We need a captive nut that fastens an exchangeable centrifuge rotor to its motor shaft. Heights are from the thrust washer it bears on.

- Shaft end: M8 × 1.25, right hand, its tip at 8 mm when the nut is tight.
- Hub chamber around the nut's lower end: 15.5 mm across.
- Yoke above: a 13.5 mm hole starts at 10.9 mm, and its top face is at 25.4 mm.
- Key: 6 mm hexagon, ISO 2936, used from above.

When the rotor is lowered, the shaft pushes the nut up 8 mm before any thread engages. The nut must allow that and never come out. It is tightened to 5 N m and undone whenever rotors are changed. The key must not reach the shaft, and spills from above must stay out of the thread. It is steam sterilised at 121 °C. 600 a year.

Frequent tightening on a shaft thread calls for a hard, stainless nut, so this one is 17-4PH: turned, tapped and broached soft, then hardened against wear and galling.

A 15 × 2 mm flange runs in the chamber and catches 0.75 mm a side under the yoke's hole. It can rise 10.9 - 2 = 8.9 mm, enough for the shaft's 8. The 13 mm body slides through the hole with 0.25 mm a side. At 32.5 mm long it stands 7.1 mm above the yoke, where the key finds it easily.

The thread is tapped 14 mm deep, 6 mm past the shaft's tip. The socket is 7 mm deep, over a pilot hole 8.5 mm deep that takes the broach's chips. Between the two drill points a solid web remains, about 3 mm at its thinnest, which stops the key and whatever spills into the socket. Spills also run down outside the nut: the 0.25 mm gap around a plain body would let them into the chamber, and they would reach the thread under the flange when the nut is loosened. So the body has a groove from 12.5 to 15.2 mm, 10.3 mm across its floor, for a 10 × 2 mm O-ring of steam-grade FKM, which the yoke's hole squeezes by 0.4 mm. With the nut raised 8.9 mm the groove ends at 24.1 mm, still inside the hole, so the ring also seals while the nut is loose. Over the end of the thread the groove leaves a wall of 1.15 mm. That is past the shaft's tip, where only the key's 5 N m passes, and stresses it to about 37 N/mm².

The ring is greased and put on the nut before the yoke is lowered over it. The yoke's designer is asked for a 0.5 mm chamfer on the hole's lower edge, which opens it to 14.5 mm for the ring's 14.3, and for Ra 1.6 in the hole. The flange's top face, 14.4 mm across inside its own chamfer, then stops on this one, about 0.05 mm higher, and still cannot pass the 13.5 mm hole. The ring drags with roughly 15 N, so the nut stays where it is left: the rotor is pressed down by hand, and so is the key to start the thread. To change a worn ring, the yoke must come off the hub.

At 5 N m the nut pulls with roughly 5/(0.2 × 0.008) = 3,100 N.

CAD program (FreeCAD, mm):

```python
"""Rotor nut."""

from math import cos, pi, radians, sin, tan

import FreeCAD as App
import Part
from FreeCAD import Vector

FINE_EDGE = 0.3
M8 = 8
M8_CORE = 6.8
NUT_D, NUT_L, NUT_EDGE, SINK_ANGLE = 13, 32.5, 0.7, 120
FLANGE_D, FLANGE_T = 15, 2
GROOVE_D, GROOVE_Z, GROOVE_W = 10.3, 12.5, 2.7  # for a 10 x 2 O-ring, which stays in the yoke's hole over the nut's whole rise
SOCKET_AF, SOCKET_MOUTH = 6.05, 9.5
SOCKET_L, SOCKET_PILOT, PILOT_L = 7, 6, 8.5  # a web parts the socket from the thread
DRILL_ANGLE = 118
NUT_TAP_L, NUT_DRILL_L, THREAD_MOUTH = 14, 17, 9
UP = Vector(0, 0, 1)
DOWN = Vector(0, 0, -1)


def cone(diameter, angle, z, direction):
    """A cone with its base at height z and its point along direction."""
    height = diameter / 2 / tan(radians(angle / 2))
    return Part.makeCone(diameter / 2, 0, height, Vector(0, 0, z), direction)


flange = Part.makeCylinder(FLANGE_D / 2, FLANGE_T)
rims = [e for e in flange.Edges if isinstance(e.Curve, Part.Circle)]
flange = flange.makeChamfer(FINE_EDGE, rims)
nut = flange.fuse(Part.makeCylinder(NUT_D / 2, NUT_L)).removeSplitter()
top = [e for e in nut.Edges if e.CenterOfMass.z > NUT_L - 0.01]
nut = nut.makeChamfer(NUT_EDGE, top)

# O-ring groove
groove = Part.makeCylinder(FLANGE_D / 2, GROOVE_W, Vector(0, 0, GROOVE_Z))
groove = groove.cut(Part.makeCylinder(GROOVE_D / 2, GROOVE_W, Vector(0, 0, GROOVE_Z)))
nut = nut.cut(groove)

# socket
nut = nut.cut(Part.makeCylinder(SOCKET_PILOT / 2, PILOT_L, Vector(0, 0, NUT_L), DOWN))
nut = nut.cut(cone(SOCKET_MOUTH, SINK_ANGLE, NUT_L, DOWN))
nut = nut.cut(cone(SOCKET_PILOT, DRILL_ANGLE, NUT_L - PILOT_L, DOWN))
corner_r = SOCKET_AF / 2 / cos(pi / 6)
corners = [Vector(corner_r * cos(i * pi / 3), corner_r * sin(i * pi / 3), NUT_L) for i in range(6)]
hexagon = Part.Face(Part.makePolygon(corners + corners[:1]))
nut = nut.cut(hexagon.extrude(DOWN * SOCKET_L))

# thread
nut = nut.cut(Part.makeCylinder(M8_CORE / 2, NUT_DRILL_L))
nut = nut.cut(cone(M8_CORE, DRILL_ANGLE, NUT_DRILL_L, UP))
nut = nut.cut(Part.makeCylinder(M8 / 2, NUT_TAP_L))
nut = nut.cut(cone(THREAD_MOUTH, SINK_ANGLE, 0, UP))

result = nut.removeSplitter()
Part.show(result)
```
